Each vertical corner of a mobile robot's base carries a status light. This part covers it and spreads its glow.

- The corner has an outside radius of 56 mm in painted aluminium, 1.9 mm thick.
- The window in it is 23 mm high with round ends. From where the curve begins, it reaches 26 mm along the front or rear face and 12 mm along the side face.
- Left and right corners are therefore mirror images. The customer wants one stock item for all four.
- Behind it lies a cyan LED strip, 10 mm high, which this part must carry.
- A bumper lower down stands out 12 mm; stay well inside that.
- Cut edges of the window should not show.
- Indoor use, wiped with mild cleaner. 400 a year.

One item can serve mirrored corners only if it works upside down, so the lens is symmetrical about its mid-height. Turned over, a left lens becomes a right one.

It is printed in cyan-tinted resin. The shape bends round a corner and has a step all round, and 400 a year would not repay a mould for it.

The body fills the window with 0.2 mm of play and is 2.4 mm deep, so it ends 0.5 mm behind the sheet. There its smooth inner curve of 53.6 mm radius takes the LED strip, bonded flat against it. Outside, a lip 0.8 mm thick overlaps the window by 1.2 mm. It hides the cut edge, stops the lens at the right depth and gives the glue a face to hold on. At 0.8 mm proud, the lens is far inside the bumper's line.

The part in CadQuery (millimetres):

```python
"""Corner lens."""

import cadquery as cq

BASE = (520, 610)
BASE_R = 56
BASE_SHEET = 1.9
LENS, LENS_ENDS, LENS_LIP = (215, 238), (178, 237), 1.2

CORNER = (BASE[0] / 2 - BASE_R, BASE[1] / 2 - BASE_R)


def rounded_box(width, depth, radius, z0, z1):
    return (
        cq.Workplane("XY", origin=(0, 0, z0))
        .rect(width, depth)
        .extrude(z1 - z0)
        .edges("|Z")
        .fillet(radius)
    )


def base_band(outside, inside, z0, z1):
    """The base's outline between two offsets from the wall's face."""
    outer, inner = [
        rounded_box(BASE[0] + 2 * d, BASE[1] + 2 * d, BASE_R + d, z0, z1) for d in (outside, inside)
    ]
    return outer.cut(inner)


def lens_window(more=0):
    """Round the corner at +x +y, about z = 0."""
    r, (x, y) = (LENS[1] - LENS[0]) / 2, LENS_ENDS
    height = 2 * (r + more)
    along_x = (
        cq.Workplane("XZ", origin=(0, CORNER[1], 0))
        .center((x + r + BASE[0]) / 2, 0)
        .slot2D(BASE[0] - x - r + height, height)
        .extrude(-2 * BASE_R)
    )
    along_y = (
        cq.Workplane("YZ", origin=(CORNER[0], 0, 0))
        .center((y + r + BASE[0]) / 2, 0)
        .slot2D(BASE[0] - y - r + height, height)
        .extrude(2 * BASE_R)
    )
    return along_x.union(along_y)


def make_corner_lens():
    pane = base_band(0, -BASE_SHEET - 0.5, -20, 20).intersect(lens_window(-0.2))
    lip = base_band(0.8, 0, -20, 20).intersect(lens_window(LENS_LIP))
    return pane.union(lip)


result = make_corner_lens()
```
